- Carries a patient's harness on a sprung vertical slide. Datum: centreline, at the lower slide bar's screws.
- Slide bars behind: M8 at x = ±44, heights 0 and 361 mm.
- Harness, M6 from the front: belt at x = ±14, height 45; groin straps at x = ±58, height 45, two screws 26 mm apart on a line leaning 15° outward; shoulder straps at x = ±104, heights 180 and 330; side stays at x = ±136, heights 242 and 268.
- The slide's fixed 12 mm stop pin passes through at height 98, and rises to 148 as the plate sinks.
- Behind: a spring seat, 84 mm wide, whose top is set between heights 277 and 343 in seven steps; the setting must be readable. A 6 × 2.5 mm magnet faces back at x = 63, height 108.
- Load: 1,000 N down, 133 mm ahead of the front face.
- A padded back leans on it; 100 a year.

The harness lies flat on the front and the slide bars flat on the back, so a flat sheet is enough: 6061 aluminium, 316 × 390 × 8 mm, cut by laser. The width takes in the side stays, the height both slide bars. Corners have a radius of 30 mm, and the edges are broken on the router.

The load bends the plate by at most 1,000 N × 133 mm = 133 N m. The weakest section crosses the stop pin's slot, where about 300 mm of width remain: 3,200 mm³, or 42 MPa. The 8 mm also give the M6 screws a full thread without nuts behind, and let the M8 heads sink flush under the padding.

The slot is 13 mm wide and 62 long. Its ends stop the slide after 50 mm, and 1,000 N presses them with only 10 MPa. Seven engraved lines on the back, 11 mm apart and just beside the spring seat, are the scale. The magnet sits in a blind hole, so the front stays closed.

The part in OpenSCAD (millimetres):

```openscad
// Back plate. Its origin is on the centreline, in the front face at the lower edge: 15 below the brief's datum, the lower slide bar's screws.
// Y points backward, Z up. Constants from 905 upward are heights above the floor.

$fn = 96;
eps = 0.01;

MAGNET_SEAT = [6.1, 2.5];
BAR = [108, 36, 24];
BAR_SCREWS = [-44, 0, 44];
BACK_T = 8;
BACK_W = 316;
BACK_LOW = 905;
BACK_HIGH = 1295;
TRUNK_W = 116;
TRUNK_H = 110;
TRUNK_ROOM = 202;
TRUNK_RANGE = [-50, 0];
FINGER_ROOM = 25;    // room for a finger above the lower slide bar
TRUNK_STOP = 1018;   // the stop pin's height
TRUNK_STOP_D = 12;   // and diameter
TRUNK_UNDER = 957;
TRUNK_TOP = TRUNK_UNDER + TRUNK_H + TRUNK_ROOM;
TRUNK_BARS = [TRUNK_UNDER - FINGER_ROOM - BAR[2] / 2, TRUNK_TOP + BAR[2] / 2];
TRUNK_SCREWS = [BAR_SCREWS[0], BAR_SCREWS[2]];
RELIEF_RANGE = [-22, 44];
RELIEF_TICK = 11;
RELIEF_COLLAR = 4;
YOKE = [84, 32, 10];      // the spring seat
YOKE_NUT = [18, 14, 2];   // its nut's body, length and flange
YOKE_Z = TRUNK_TOP - RELIEF_COLLAR - YOKE_NUT[2] + RELIEF_RANGE[0];
TRAVEL_Z = 1003;
TRAVEL_MAGNET = [TRUNK_W / 2 + 5, BACK_T, TRAVEL_Z - TRUNK_RANGE[0] / 2 - BACK_LOW];
BELT_Z = 965;
BELT_SCREWS = [-14, 14];
GROIN_X = 58;
GROIN_TILT = 15;
STAY_AT = [136, 1175];
STRAP_SCREWS = [-13, 13];
SHOULDER_X = 104;
SHOULDER_SCREWS = [1100, 1250];
CLEAR = [[3, 3.4], [4, 4.5], [5, 5.5], [6, 6.6], [8, 9], [10, 11], [12, 13]];

// A rounded rectangle of x and z, as thick as the plate.
module slab(xs, zs, r, over = 0)
    translate([0, BACK_T + over, 0])
        rotate([90, 0, 0])
            linear_extrude(BACK_T + 2 * over)
                offset(r) offset(delta = -r)
                    translate([xs[0], zs[0]])
                        square([xs[1] - xs[0], zs[1] - zs[0]]);

// A hole through the plate from its front face; one of a screw's own size is tapped.
module drill(d, lead = 0)
    rotate([-90, 0, 0]) {
        translate([0, 0, -eps])
            cylinder(d = d, h = BACK_T + 2 * eps);
        if (lead > 0)
            translate([0, 0, -eps])
                cylinder(r1 = d / 2 + lead + eps, r2 = d / 2, h = lead + eps);
    }

module countersink(size) {
    clear = lookup(size, CLEAR);
    drill(clear, (2.24 * size - clear) / 2);
}

module strap_screws()
    for (z = STRAP_SCREWS)
        translate([0, 0, z]) drill(6);

stop = TRUNK_STOP - BACK_LOW;
r = TRUNK_STOP_D / 2;

difference() {
    slab([-BACK_W / 2, BACK_W / 2], [0, BACK_HIGH - BACK_LOW], 30);

    // the stop pin's slot
    slab([-r - 0.5, r + 0.5], [stop - r, stop - TRUNK_RANGE[0] + r], r, eps);

    // read against the spring seat's top
    for (setting = [RELIEF_RANGE[0] : RELIEF_TICK : RELIEF_RANGE[1]])
        translate([YOKE[0] / 2, BACK_T - 0.3, YOKE_Z - setting - BACK_LOW - 0.15])
            cube([14, 0.3 + eps, 0.3]);

    // slide bars
    for (x = TRUNK_SCREWS, z = TRUNK_BARS)
        translate([x, 0, z - BACK_LOW]) countersink(8);

    // belt and shoulders
    for (x = BELT_SCREWS)
        translate([x, 0, BELT_Z - BACK_LOW]) drill(6);
    for (s = [1, -1], z = SHOULDER_SCREWS)
        translate([s * SHOULDER_X, 0, z - BACK_LOW]) drill(6);

    // groin straps and stays
    for (s = [1, -1]) {
        translate([s * GROIN_X, 0, BELT_Z - BACK_LOW])
            rotate([0, s * GROIN_TILT, 0])
                strap_screws();
        translate([s * STAY_AT[0], 0, STAY_AT[1] - BACK_LOW])
            strap_screws();
    }

    // magnet seat in the back face
    translate(TRAVEL_MAGNET)
        rotate([90, 0, 0])
            translate([0, 0, -eps])
                cylinder(d = MAGNET_SEAT[0], h = MAGNET_SEAT[1] + 2 + eps);
}
```
